- Ties the left and right trusses of a helicopter frame together in plan, so that the frame doesn't twist when a rotor pulls sideways.
- It lies between two parallel steel tubes, 25 square, whose facing sides are 295 apart.
- In the tightest of its four places, two cross members also stand 295 apart, face to face, so the free bay is a square.
- A strap crosses that bay level with the undersides of the tubes and must not be touched.
- Load: about 1.5 kN along the brace, either way, with one rotor tilted 6° at 3.5 g.
- Rain and dust get in. 160 pieces a year, one length for all places.

One diagonal per bay carries the sideways shear. I make its ends 270 mm apart along the tubes. With the slanted feet that takes up 290 of the 295 mm, so it drops in between the cross members with about 2 mm at each end.

The brace is then 400 mm long. I use 15 mm square S355 tube with a 1 mm wall: 1.5 kN gives it 28 MPa. At this length it buckles before it yields: with its ends taken as hinged, it holds about 11 kN, seven times the load.

Centred on a 25 mm tube, a 15 mm one leaves 5 mm above and below. That is room for the weld, and it keeps the brace 5 mm clear of the strap. A 25 mm tube would lie on it.

Both ends are sawn parallel, 42.5° from square. The piece is the same turned over, so it also serves bays where the diagonal runs the other way.

The model, in build123d:

```python
"""Short plan brace. x runs along it from the middle of one foot; z lies in the plane of the bay, and y stands square to it."""

import math
from build123d import *

def sin(a):
    return math.sin(math.radians(a))


def cos(a):
    return math.cos(math.radians(a))


HANG = (Align.CENTER, Align.CENTER, Align.MAX)
SHAFT_Z = 1270  # height of the gearbox's origin, from which CASE_TOP counts
CASE_TOP = 54
TUBE = 25
WALL = 1.2
RAIL_Y = 160
PAD_T = 12
LOW_Z = 652
TOP_Z = SHAFT_Z + CASE_TOP - PAD_T - TUBE / 2
LOW_TOP = LOW_Z + TUBE / 2
TOP_UNDER = TOP_Z - TUBE / 2
INSIDE_Y = RAIL_Y - TUBE / 2
BRACE_TUBE = 15
BRACE_WALL = 1
PLAN_RUNS = {"Short plan brace": 270, "Long plan brace": 380}  # how far apart a brace's ends lie along the tubes


def spot(at, z=(0, 0, 1), x=None):
    return Plane(at, x_dir=x, z_dir=z).location


def drill(d, depth):
    """A hole down from each current location."""
    Cylinder(d / 2, depth, align=HANG, mode=Mode.SUBTRACT)


def square_tube(length, start=0.0, end=0.0, size=TUBE, wall=WALL, holes=()):
    """start and end: the slant of the cuts. holes: x, the way the face looks, diameter, depth."""
    with BuildPart() as tube:
        with BuildSketch(Plane.YZ.offset(-size)):
            RectangleRounded(size, size, 2 * wall)
            RectangleRounded(size - 2 * wall, size - 2 * wall, wall, mode=Mode.SUBTRACT)
        extrude(amount=length + 2 * size)
        split(bisect_by=Plane((0, 0, 0), z_dir=(cos(start), 0, -sin(start))))
        split(bisect_by=Plane((length, 0, 0), z_dir=(-cos(end), 0, sin(end))))
        for x, way, d, depth in holes:
            with Locations(spot(Vector(x, 0, 0) + Vector(way) * size / 2, way)):
                drill(d, depth)
    return tube.part


TRUSS_H = TOP_UNDER - LOW_TOP


def slope(member, high=TRUSS_H):
    """Length and angle of a diagonal."""
    run = abs(member[1] - member[0])
    return math.hypot(run, high), math.degrees(math.atan2(high, run))


name = "Short plan brace"

length, angle = slope((0, PLAN_RUNS[name]), 2 * INSIDE_Y)

result = square_tube(length, angle - 90, angle - 90, BRACE_TUBE, BRACE_WALL)
```
